This is the upper half of an exoskeleton's left shank, between knee bracket and sliding lower shank. Datum: knee axis, x rearward, z up, y inward from the leg plane.

- Knee bracket: a fork with cheeks at y −12.1 and 12, x −51 to 19. The fork's root is at z −73; the outer cheek ends at z −91, the inner at −152.
- Lower shank: a flat slide 59.84 mm wide, centred on x 77, outer face y 1, top at z −195. It moves 110 up and 40 down. M8 and M6 screws at (77, −299) and (57, −251) hold it through a 4 mm plate outside. They thread into a nut plate in the slide, which a 6 mm peg in the frame at (77, −287) keeps in line. The slide's outer face carries a length scale at x 88.
- Shin bar: slides in from the front, z −98.1 to −126.9, grooved for 3 mm lips at y −12 to −8, inner face y 4.9. An M12 × 1.5 plunger locks it from below at x −34.
- The ankle link swings inward of y 1, ahead of x 77, below z −300.
- Calf hood: lies on the frame's rear edge, x 117, with M4 screws at y −3, z −195 and −310.
- A rubber blanking plug sits in a 9 mm hole in the outer face at (12, −144).

Loads: 220 N m at the knee, 306 N m sideways. Twelve a year.

All but the calf hood slides or clamps on flat faces parallel to the leg plane, so the frame is one 24 mm plate of 7075, milled from both sides and anodised.

- The top fills the fork. Two 8 mm dowels 64.6 mm apart carry the knee torque: 220 / 0.0646 = 3,400 N each, or 27 MPa over 16 mm of plate. Screws only clamp. Behind each dowel a 3.2 mm punch hole runs through the last 8 mm of plate; in a blind hole the dowel couldn't be driven out again. The top ends at z −73.3, 0.3 mm short of the fork's root: hard against it, a plate a few hundredths too long would keep the dowels out.
- A 60 mm groove, 11 mm deep, guides the slide. A recess outside takes the clamp plate, leaving an 8 mm web.
- Above the slide the frame bends alone. Two side walls about 9.5 mm wide and the web give some 26,500 mm⁴, so 306 N m makes 306,000 × 13.5 / 26,500 = 156 MPa.
- The shin bar's T-slot leaves 7 mm of plate, but the fork's inner cheek backs it.
- Below z −300 the groove has no front wall, which frees the ankle link.
- A window shows the length scale.

CAD program (CadQuery, mm):

```python
"""Shank frame left."""

import math
import cadquery as cq

TAB_FRONT = -51
TAB_REAR = 19
TONGUE_TOP = -73  # the fork's root
TONGUE_GAP = 0.3  # left below that root, so that the dowels alone place the frame
FRAME_HALF, OVAL_X, OVAL_HALF, OVAL_END, OVAL_FLOOR = 12, 77, 40, -409, -7
GUIDE_HALF, GUIDE_FLOOR = 30, 1  # the groove in which the lower shank slides
GUIDE_FRONT_END = -300  # below this the groove has no front wall: the ankle link swings there at the short settings
BAR_TOP = -98
BAR_BOTTOM = -127
BAR_BED = 5
BAR_ROOT = 1
HEAD_BOTTOM = -155
LIP_IN = -8
LIP_HEIGHT = 3
SLOT_CORNER = 6.5
SPLICE_IN = 28
SPLICE_DOWEL_D = 8
PUNCH_D = 3.2
PLUG_SEAT = 9
SHANK_HOLE_D = 6.2
NUT_PEG_D = 6
SCALE_X = 88
SCALE_Z = -251
PITCH = {4: 0.7, 8: 1.25}
CLEARANCE = {6: 6.6, 8: 9}

# Places (x, z) on the frame
SPLICE_SCREWS = [(-18, -142), (9, -142)]
SPLICE_DOWELS = [(-28.5, -82), (-4.5, -142)]  # they carry the knee's torque
TAB_SCREWS = [(-41, -82), (-16, -82), (9, -82)]
FRAME_PLUG = (12, -144)
OVAL_SCREWS = [(OVAL_X, -181), (OVAL_X, -322)]
SHANK_CLAMP = (OVAL_X, -299)
SHANK_LOCK = (57, -251)
NUT_PEG = (OVAL_X, -287)  # it keeps the nut plate in line while the lock screw is out

# Places (z, y) on the rear edge
CALF_HOOD_SCREWS = [(-195, -3), (-310, -3)]


def along_y(corners, y0, y1):
    """Extrudes an outline through corners (x, z), or (x, z, radius) where they are rounded."""
    points, stops = [cq.Vector(c[0], c[1], 0) for c in corners], []
    for k, (corner, point) in enumerate(zip(corners, points)):
        radius = corner[2] if len(corner) > 2 else 0
        if radius:
            back = (points[k - 1] - point).normalized()
            on = (points[(k + 1) % len(points)] - point).normalized()
            half = back.getAngle(on) / 2
            reach, rise = radius / math.tan(half), radius / math.sin(half) - radius
            stops.append([point + back * reach, point + (back + on).normalized() * rise, point + on * reach])
        else:
            stops.append([point])

    last = stops[-1][-1]
    sketch = cq.Workplane("XZ", origin=(0, y0, 0)).moveTo(last.x, last.y)
    for stop in stops:
        if (stop[0] - last).Length > 1e-6:
            sketch = sketch.lineTo(stop[0].x, stop[0].y)
        if len(stop) == 3:
            sketch = sketch.threePointArc((stop[1].x, stop[1].y), (stop[2].x, stop[2].y))
        last = stop[-1]
    return sketch.close().extrude(y0 - y1)


def rect(u0, u1, v0, v1, radius=0):
    return [(u0, v0, radius), (u1, v0, radius), (u1, v1, radius), (u0, v1, radius)]


def slot(width, u, v0, v1, y0, y1):
    """A round-ended slot between two centres on a line along z."""
    return (
        cq.Workplane("XZ", origin=(u, y0, (v0 + v1) / 2))
        .slot2D(v1 - v0 + width, width, 90)
        .extrude(y0 - y1)
    )


def holes(d, y0, y1, *places):
    """Flat-ended holes from y0 to y1 at each place (x, z)."""
    return cq.Workplane("XZ", origin=(0, y0, 0)).pushPoints(places).circle(d / 2).extrude(y0 - y1)


def tapped(plane, origin, places, d, reach):
    """Blind tapped holes along the plane's normal, with two pitches of spare thread and two of core hole."""
    pitch = PITCH[d]
    depth = reach + 2 * pitch
    thread = cq.Workplane(plane, origin=origin).pushPoints(places).circle(d / 2).extrude(depth)
    core = cq.Workplane(plane, origin=origin).pushPoints(places).circle((d - pitch) / 2).extrude(depth + 2 * pitch)
    return thread.union(core)


def make_shank_frame():
    front, rear, top = OVAL_X - OVAL_HALF, OVAL_X + OVAL_HALF, TONGUE_TOP - TONGUE_GAP
    frame = along_y(
        [
            (TAB_FRONT, top, 3),
            (TAB_FRONT, HEAD_BOTTOM, 5),
            (1, HEAD_BOTTOM, 12),
            (front, -170, 9),
            (front, OVAL_END, OVAL_HALF),
            (rear, OVAL_END, OVAL_HALF),
            (rear, -124, 44),
            (TAB_REAR + 1, -89, 7),
            (TAB_REAR + 1, top, 3),
        ],
        -FRAME_HALF,
        FRAME_HALF,
    )
    frame = frame.faces("<Y").edges().chamfer(1.5)

    # Pockets and windows
    pocket = [(22, -104, 4.5), (55, -116, 4.5), (40, -138, 12), (37, -157, 4.5), (23, -151, 4.5)]
    frame = (
        frame.cut(slot(62, OVAL_X, OVAL_END + OVAL_HALF, -153, -FRAME_HALF, OVAL_FLOOR))
        .cut(along_y(pocket, -FRAME_HALF, -3))
        .cut(slot(4.5, OVAL_X, -374, -340, OVAL_FLOOR, FRAME_HALF))
        .cut(slot(12, SCALE_X, SCALE_Z - 11, SCALE_Z + 11, OVAL_FLOOR, FRAME_HALF))
        .cut(holes(2.5, OVAL_FLOOR, FRAME_HALF, (OVAL_X, -150)))
    )

    # Bar slot and guide groove
    lips = rect(TAB_FRONT - 10, BAR_ROOT + 2, BAR_BOTTOM + LIP_HEIGHT, BAR_TOP - LIP_HEIGHT, 4.2)
    bar = rect(TAB_FRONT - 10, BAR_ROOT, BAR_BOTTOM, BAR_TOP, SLOT_CORNER)
    frame = (
        frame.cut(along_y(lips, -FRAME_HALF, LIP_IN))
        .cut(along_y(bar, LIP_IN, BAR_BED))
        .cut(along_y(rect(OVAL_X - GUIDE_HALF, OVAL_X + GUIDE_HALF, -420, -80), GUIDE_FLOOR, FRAME_HALF))
        .cut(along_y(rect(front - 1, OVAL_X, OVAL_END, GUIDE_FRONT_END), GUIDE_FLOOR, FRAME_HALF))
    )

    # M12 x 1.5 of the plunger
    plunger = (
        cq.Workplane("XY", origin=(-34, (LIP_IN + BAR_BED) / 2, HEAD_BOTTOM))
        .circle(12 / 2)
        .extrude(BAR_BOTTOM - HEAD_BOTTOM)
    )
    frame = frame.cut(plunger).cut(holes(PLUG_SEAT, -FRAME_HALF, -FRAME_HALF + 4, FRAME_PLUG))

    # Tapped holes
    frame = (
        frame.cut(holes(5, OVAL_FLOOR, GUIDE_FLOOR, *OVAL_SCREWS))
        .cut(tapped("ZY", (rear, 0, 0), CALF_HOOD_SCREWS, 4, 10 - 4))
        .cut(tapped("XZ", (0, FRAME_HALF, 0), SPLICE_SCREWS, 8, 20 - 7.5))
    )

    # Dowels, peg and clearance holes
    dowel_end = SPLICE_IN - 32
    frame = (
        frame.cut(holes(SPLICE_DOWEL_D, dowel_end, dowel_end + 2 * FRAME_HALF, *SPLICE_DOWELS))
        # a punch drives the dowels out through these
        .cut(holes(PUNCH_D, dowel_end, dowel_end - FRAME_HALF, *SPLICE_DOWELS))
        .cut(holes(SHANK_HOLE_D, -FRAME_HALF, FRAME_HALF, SHANK_LOCK))
        .cut(holes(NUT_PEG_D, OVAL_FLOOR, GUIDE_FLOOR, NUT_PEG))
        .cut(holes(CLEARANCE[6], -FRAME_HALF, FRAME_HALF, *TAB_SCREWS))
        .cut(holes(CLEARANCE[8], -FRAME_HALF, FRAME_HALF, SHANK_CLAMP))
    )
    return frame


result = make_shank_frame()
```
